This catch couples a pruner's pull rod to a notched bar, and lets go when the user changes the pole's length.

Datum: pole axis, x forward, y up; x = 0 at the lock pin.

- Pivot: 4 mm dowel at (75, 3.1), in a slot 5.4 mm wide.
- Notch in the 5 mm bar: top y = −1.4, floor y = −4.2, from x = −5.1 to 4.3 at the top. Toward the floor both flanks lean forward, the rear by 4°, the front by 7°.
- The catch pulls the rear flank rearward with up to 3.2 kN, and pushes the front one with 400 N.
- A 7.9 mm lock pin presses down at y = 5.3 with 18 N. The catch slides 37 mm rearward under it and must stay fully engaged.
- With the pin up, a 5 mm spring at x = −8.1, reaching y = 2.9, must free it. The tube's bore is round, 18.9 mm across, with its top at y = 9.15; 2.5 mm to either side its wall is at y = 8.8.
- 20,000 cuts; 12,000 a year.

The long distance to the pivot makes a small swing enough: 2.6° lifts the tooth's tip by 3.2 mm at the front and 3.6 mm at the rear, out of a notch 2.8 mm deep.

The pulling flank leans 4°, square to the line from tooth to pivot, so the load doesn't lift the tooth. The pushing flank leans 7° and draws it in. The tooth is 8 mm long at the bar's top, which leaves 1.4 mm to drop in.

The back is straight at y = 5.3 over the whole sliding length, so the lock pin holds the tooth at one depth. The nose reaches behind the tooth and gives the spring its seat.

The body is 6.1 mm deep and 5 mm thick. Just ahead of the tooth the pull runs 4.4 mm below its middle, which gives about 560 MPa at the belly with the direct compression, since the dowel pushes the catch rearward against the notch. That calls for hardened 42CrMo4. It is blanked, drilled, hardened and coated, and only the pulling flank is ground.

The part in OpenSCAD (millimetres):

```openscad
// Pawl. Origin on the pole's axis under the lock pin; the pulling flank is ground.

$fn = 96;

PIN_PLAY = 0.1;
LOCK_TIP = 5.3;
DOWEL_D = 4;
PAWL_AT = [75, 3.1];
PAWL_EYE = 4.1;
PAWL_T = 5;
TOOTH_L = 8;
PAWL_NOSE = 2.9;
// the pulling flanks stand square to the pawl's pivot; the pushing ones draw the tooth in
PULL_LEAN = 4;
PUSH_LEAN = 7;
PAWL_SPRING_X = -8.1;
BAR_FLOOR = -4.2;
BAR_TOP = -1.4;
NOTCH_R = 1;

function unit(v) = v / norm(v);
function xy(c) = [c[0], c[1]];

// The arc that rounds corner p between its neighbours a and b.
function fillet(a, p, b, radius) =
    let (
        u = unit(a - p),
        v = unit(b - p),
        half = acos(u * v) / 2,
        inward = unit(u + v),
        centre = p + inward * radius / sin(half),
        turn = sign(cross(p - a, b - p)) * (180 - 2 * half),
        middle = atan2(-inward[1], -inward[0]),
        steps = ceil($fn * abs(turn) / 360)
    )
    [for (i = [0 : steps])
        let (angle = middle + turn * (i / steps - 0.5))
        centre + radius * [cos(angle), sin(angle)]];

// A sketch from corners [x, y, radius].
module outline(corners) {
    n = len(corners);
    polygon([
        for (i = [0 : n - 1])
            each fillet(
                xy(corners[(i + n - 1) % n]),
                xy(corners[i]),
                xy(corners[(i + 1) % n]),
                corners[i][2]
            )
    ]);
}

function pull_flank(y) = [-TOOTH_L / 2 + (BAR_TOP - y) * tan(PULL_LEAN), y];

function push_flank(y) = [TOOTH_L / 2 + (BAR_TOP - y) * tan(PUSH_LEAN), y];

x = PAWL_AT[0];
y = PAWL_AT[1];
eye = PAWL_EYE;
belly = BAR_TOP + 0.6;
tip = BAR_FLOOR + 0.03;
nose = PAWL_SPRING_X - 3;

module profile() {
    difference() {
        outline([
            [nose, PAWL_NOSE, 0.6],
            [-3.6, PAWL_NOSE, 1],
            [-3.6, 0.6, 1],
            concat(pull_flank(-0.4), 0.5),
            concat(pull_flank(tip), NOTCH_R + 0.1),
            concat(push_flank(tip), NOTCH_R),
            concat(push_flank(belly), 0.7),
            [x + eye, y - eye, 4],
            [x + eye, y + eye, 4],
            [x - 3, y + eye, 3],
            [x - 7, LOCK_TIP, 2],
            [-1, LOCK_TIP, 10],
            [nose, LOCK_TIP - 0.6, 0.6]
        ]);
        translate([x, y])
            circle(d = DOWEL_D + PIN_PLAY);
    }
}

module pawl() {
    linear_extrude(height = PAWL_T, center = true)
        profile();
}

pawl();
```
